Two of these lock the lift-off cover of a wipe warmer, one at each end, so we need 120,000 a year. Both are pushed the same way to lock, so the two ends work in opposite hands.

Measure from the end wall's outer face at its top edge, mid-notch; depths go inward.

- Wall: 2.5 mm thick, leaning in 1.8° downward. Notch 46.1 mm long, 11.5 mm deep. Travel 7 mm.
- Two upright grooves in its inner face, 3.5 mm either side of the middle, radius 2.1 mm, axis 3.7 mm in.
- Ribs 5.7 mm in, at ±17.5 mm, back the slider down to 25.8 mm below the edge. Further ribs stand at ±33 mm.
- A tub's rim lies above, its underside 3.6 mm down.
- The cover's lug stands 6.3 to 8.9 mm in. Its foot's top, 6.3 mm down, ends 1 mm short of the middle; its last 2.2 mm ramp down 1.5 mm.

The lug pulls up with 3 N. A thumb may push 50 N against either end. The slider must stay where it is left.

It has to slide, latch and spring in one piece. Acetal slides well on ABS and stands repeated bending, and a multi-cavity mould suits 120,000 a year.

The 39 mm knob leaves 7 mm of travel in the notch and takes the thumb's 50 N on its end faces, at about 2.3 MPa. Its 53 mm wings and its legs lie behind the wall and hold it in.

A tongue 7 mm wide and 2.4 mm thick reaches 9.8 mm in. It overlaps the lug's foot by 6 mm when locked and clears it by 1 mm when open. Both its ends are ramped 1.5 mm in 2.2, so one shape serves both hands.

Below hangs a spring finger, 11 x 10 x 1.8 mm, whose bead drops 0.8 mm into either groove. Bending it out costs 1.5 x 1.8 x 0.8 / 9.75² = 2.3% strain. Legs on both sides bear on the ribs, so the finger bends and the slider doesn't tilt. Five ribs, 0.9 mm proud, give grip.

The part in FreeCAD (millimetres):

```python
"""Lock slider. Origin: on the seam, in the body's outer face; x points outward."""

import math
import FreeCAD as App
import Part
from FreeCAD import Vector

SEAM = 90
DRAFT = 1
BODY_WALL = 2.5
BODY_LEAN = 1.8
SLIDER_L = 39
SLIDER_H = 11.5
KNOB_IN = 2.4
GRIPS, GRIP_PITCH, GRIP, GRIP_H = 5, 6.5, (8, 2.2), 0.9
WING_L, WING_H, WING_IN, WING_T, SLIDER_PLAY = 53, 10, 3.4, 2.1, 0.2
TONGUE_W, TONGUE_T, TONGUE_IN, RAMP = 7, 2.4, 9.8, (2.2, 1.5)
FINGER_W, FINGER_L, FINGER_T, DETENT_R, DETENT, APRON_W, LEG_W = 10, 11, 1.8, 2, 0.8, 45, 10
TUB_WALL = 1.6
TUB_RIM = 88
RIM_UNDER = TUB_RIM - TUB_WALL
SLIDER_BACK, TONGUE_TOP = WING_IN + WING_T, RIM_UNDER - SLIDER_PLAY

# turns local x, y, z into y, z, x
YZ = App.Rotation(Vector(1, 1, 1), 120)


def tan(degrees):
    return math.tan(math.radians(degrees))


def rounded(length, height, radius, depth, x, z):
    """Plate with rounded corners, from x outward, centred on y = 0 and z."""
    box = Part.makeBox(depth, length, height, Vector(x, -length / 2, z - height / 2))
    corners = [e for e in box.Edges if abs(e.tangentAt(e.FirstParameter).x) > 0.9]
    return box.makeFillet(radius, corners)


def frustum(start, end, depth):
    """Solid between two outlines with parallel sides, the second one at z = depth."""
    lower = [Vector(x, y, 0) for x, y in start]
    upper = [Vector(x, y, depth) for x, y in end]
    outlines = [lower[::-1], upper]
    for i in range(len(lower)):
        outlines.append([lower[i - 1], lower[i], upper[i], upper[i - 1]])
    faces = [Part.Face(Part.makePolygon(points + points[:1])) for points in outlines]
    return Part.makeSolid(Part.makeShell(faces))


def rectangle(x, y):
    return [(x, y), (-x, y), (-x, -y), (x, -y)]


def drafted(length, height, radius, depth, x, z):
    """Rounded plate that narrows outward by the draft, its corners conical."""
    end_radius = radius - depth * tan(DRAFT)
    u, v = length / 2 - radius, height / 2 - radius
    along = frustum(rectangle(u + radius, v), rectangle(u + end_radius, v), depth)
    across = frustum(rectangle(u, v + radius), rectangle(u, v + end_radius), depth)
    corners = []
    for i, (cu, cv) in enumerate(rectangle(u, v)):
        corner = Part.makeCone(radius, end_radius, depth, Vector(0, 0, 0), Vector(0, 0, 1), 90)
        corner.Placement = App.Placement(Vector(cu, cv, 0), App.Rotation(Vector(0, 0, 1), 90 * i))
        corners.append(corner)
    plate = along.multiFuse([across] + corners).removeSplitter()
    plate.Placement = App.Placement(Vector(x, 0, z), YZ)
    return plate


top, back = TONGUE_TOP - SEAM, SLIDER_BACK
face, under, tip = -0.2, top - TONGUE_T, top - WING_H - FINGER_L
neck = SLIDER_H - SLIDER_PLAY + top

knob = drafted(
    SLIDER_L, SLIDER_H - 2 * SLIDER_PLAY - 0.1, 0.5, KNOB_IN + face, -KNOB_IN, -0.05 - SLIDER_H / 2
)
neck_plate = rounded(SLIDER_L, neck, 0.5, WING_IN - KNOB_IN, -WING_IN, top - neck / 2)
# wings, behind the body's wall
wings = rounded(WING_L, WING_H, 1, WING_T, -back, top - WING_H / 2)
# cored out from behind
core = drafted(SLIDER_L - 4, 3, 1, back - KNOB_IN, -back, under - 1.7)

# tongue, ramped both ways to suit either end
w, (run, rise) = TONGUE_W / 2, RAMP
ramp = math.hypot(run, rise)


def tongue_outline(inset):
    side, low = w - inset, under + inset
    ramp_top = under + rise + inset * (ramp - rise) / run
    ramp_foot = w - run - inset * (ramp - run) / rise
    return [
        (side, top - inset),
        (-side, top - inset),
        (-side, ramp_top),
        (-ramp_foot, low),
        (ramp_foot, low),
        (side, ramp_top),
    ]


tongue = frustum(
    tongue_outline(0), tongue_outline((TONGUE_IN - back) * tan(0.6)), back - TONGUE_IN
)
tongue.Placement = App.Placement(Vector(-back, 0, 0), YZ)

# spring finger with its bead, between two legs that the body's guides back at the bead's height
leg_y = (APRON_W - LEG_W) / 2
legs = [
    Part.makeBox(FINGER_T, LEG_W, FINGER_L, Vector(-back, y - LEG_W / 2, tip))
    for y in (-leg_y, leg_y)
]
finger = Part.makeBox(FINGER_T, FINGER_W, FINGER_L, Vector(-back, -FINGER_W / 2, tip))
bead_x = DETENT - DETENT_R - BODY_WALL + tip * tan(BODY_LEAN)
finger_face = FINGER_T - back
bead_w = math.sqrt(DETENT_R**2 - (finger_face - bead_x) ** 2)
bead_start = Vector(finger_face, -bead_w, tip)
bead_end = Vector(finger_face, bead_w, tip)
bead_arc = Part.Arc(bead_start, Vector(bead_x + DETENT_R, 0, tip), bead_end)
bead_chord = Part.LineSegment(bead_end, bead_start)
bead = Part.Face(Part.Wire([bead_arc.toShape(), bead_chord.toShape()])).extrude(Vector(0, 0, 2.5))

# grip ribs
grip_l, grip_w = GRIP
r, mid = grip_w / 2, -SLIDER_H / 2
high, low = mid + grip_l / 2 - r, mid - grip_l / 2 + r
slot = Part.Wire([
    Part.LineSegment(Vector(face, r, low), Vector(face, r, high)).toShape(),
    Part.Arc(Vector(face, r, high), Vector(face, 0, high + r), Vector(face, -r, high)).toShape(),
    Part.LineSegment(Vector(face, -r, high), Vector(face, -r, low)).toShape(),
    Part.Arc(Vector(face, -r, low), Vector(face, 0, low - r), Vector(face, r, low)).toShape(),
])
rib = Part.Face(slot).extrude(Vector(GRIP_H, 0, 0))
rib_top = max(rib.Faces, key=lambda f: f.CenterOfMass.x)
rib = rib.makeFillet(GRIP_H - 0.1, rib_top.Edges)
ribs = [rib.translated(Vector(0, (i - (GRIPS - 1) / 2) * GRIP_PITCH, 0)) for i in range(GRIPS)]

result = (
    knob.multiFuse([neck_plate, wings])
    .cut(core)
    .multiFuse([tongue, *legs, finger, bead, *ribs])
    .removeSplitter()
)
Part.show(result)
```
